This handle releases an optical transceiver from its cage: swung 90° forward, it must draw two sliders 1.6 mm forward, with at most 0.5 mm of that in the first half of the swing. Take the pivot axis, shut, as datum (mm).

The sliders' eyes are 1.64 bores at y 8.2–9.2. The nose between the legs is 13.8 wide and reaches 5.5 below the axis; keep within 8.6 below. On each side the housing has a pocket at y 6.1–7.0, its floor level with the axis, its rear wall 1.15 behind, and a 45° ledge at y 6.9–8.2 that rises rearward from 2.8 behind the axis. Plug latches hang in front at y ±3.125, to 3.2 below the axis, and must block the swing. Springs push the sliders back with 7.9 N, rising to 13 N. Shut, it must resist 3 N. Loads: 30 N pull when open, and 30 N past the open end. Greased; 50,000 yearly.

Pins, pegs, teeth and bar all belong to one rigid piece, so I die cast it in zinc, parted through the pins' axis, and nickel plate it.

The pins are 1.5 thick, with 0.07 play a side. Legs 1.1 thick fill the space between nose and eyes with 0.1 play.

The peg's end must reach 1.15 + 1.6 = 2.75 from the axis to give the travel. Its flat rear face passes through the axis line, so at 90° it lies on the pocket's floor and stops the swing.

The detent's tooth reaches 3.2, so it must lift the pins 0.4 forward to clear the ledge's 2.8 brink. The bar moves forward with the pins, so that needs 7.9 x 3.2 / (6.45 + 3.2) = 2.6 N on it before friction. Friction must supply the rest of the 3 N, to be tested.

The bar lies 5.8 to 7.1 below the axis, clear of the nose, and is hollowed in front of each plug latch. At 30 N its middle, 4.55 x 1.3, bends at about 88 MPa.

The model, in CadQuery:

```python
"""Bail. About the axis of its pins."""

from math import acos, cos, radians, sin
import cadquery as cq

WIDTH = 18.4
CORNER_R = 0.4
PLAY = 0.1
NOSE_W = 13.8
PORT_PITCH = 6.25
LEG_W = 2.4
LEG_T = 1.1
PIN_D = 1.5
CAM_THROW = 2.2
BAIL_DROP = 7.1
BAR_T = 1.3
LEG_IN = NOSE_W / 2 + PLAY
LEG_OUT = LEG_IN + LEG_T
BAR_CREST, BAR_HOLLOW, BAR_BACK, BAR_BACK_W = -1.65, -0.75, 2.9, 6.7
PEG_D = 1.1
PEG_L = 1.8
PEG_IN = 6.2
TOOTH_REACH, TOOTH_R, DETENT_LIFT, LEDGE_ANGLE = 3.2, 0.5, 0.4, radians(45)
TOOTH_ARM, BRINK = TOOTH_REACH - TOOTH_R, TOOTH_REACH - DETENT_LIFT
TOOTH_ANGLE = acos((BRINK * cos(LEDGE_ANGLE) - TOOTH_R) / TOOTH_ARM) - LEDGE_ANGLE
TOOTH_X, TOOTH_Z = TOOTH_ARM * cos(TOOTH_ANGLE), TOOTH_ARM * sin(TOOTH_ANGLE)

# bar, hollowed in front of each plug's latch
wave = [(BAR_CREST, 0), (BAR_HOLLOW, PORT_PITCH / 2), (BAR_CREST, PORT_PITCH), (-LEG_W / 2, LEG_IN + LEG_T / 2)]
bar = (
    cq.Workplane("XY", origin=(0, 0, -BAIL_DROP))
    .spline(wave, tangents=[(0, 1), (0, 1)])
    .lineTo(-LEG_W / 2, LEG_OUT)
    .lineTo(LEG_W / 2, LEG_OUT)
    .lineTo(LEG_W / 2, LEG_IN)
    .lineTo(BAR_BACK, BAR_BACK_W / 2)
    .lineTo(BAR_BACK, 0)
    .close()
    .extrude(BAR_T)
)

# leg
leg = (
    cq.Workplane("XZ", origin=(0, LEG_IN, 0))
    .moveTo(-LEG_W / 2, -BAIL_DROP)
    .lineTo(-LEG_W / 2, CAM_THROW)
    .threePointArc((0, CAM_THROW + LEG_W / 2), (LEG_W / 2, CAM_THROW))
    .lineTo(LEG_W / 2, -BAIL_DROP)
    .close()
    .extrude(-LEG_T)
)
# the corner under the leg, and the one between leg and bar
bail = bar.union(leg).edges("|X and (not <Y)").fillet(CORNER_R)

# detent's tooth
tooth = (
    cq.Workplane("XZ", origin=(0, LEG_IN, 0))
    .center(TOOTH_X / 2, TOOTH_Z)
    .slot2D(TOOTH_X + 2 * TOOTH_R, 2 * TOOTH_R)
    .extrude(-LEG_T)
)

# cam peg
peg = (
    cq.Workplane("XZ", origin=(0, LEG_IN, 0))
    .center(-PEG_D / 2, CAM_THROW - (PEG_L - PEG_D) / 2)
    .slot2D(PEG_L, PEG_D, 90)
    .extrude(LEG_IN - PEG_IN)
)

# pin
pin = (
    cq.Workplane("XZ", origin=(0, LEG_OUT, 0))
    .circle(PIN_D / 2)
    .extrude(LEG_OUT - WIDTH / 2)
)

bail = bail.union(tooth).union(peg).union(pin).edges(">Y").fillet(0.15)

result = bail.mirror("XZ", union=True)
```
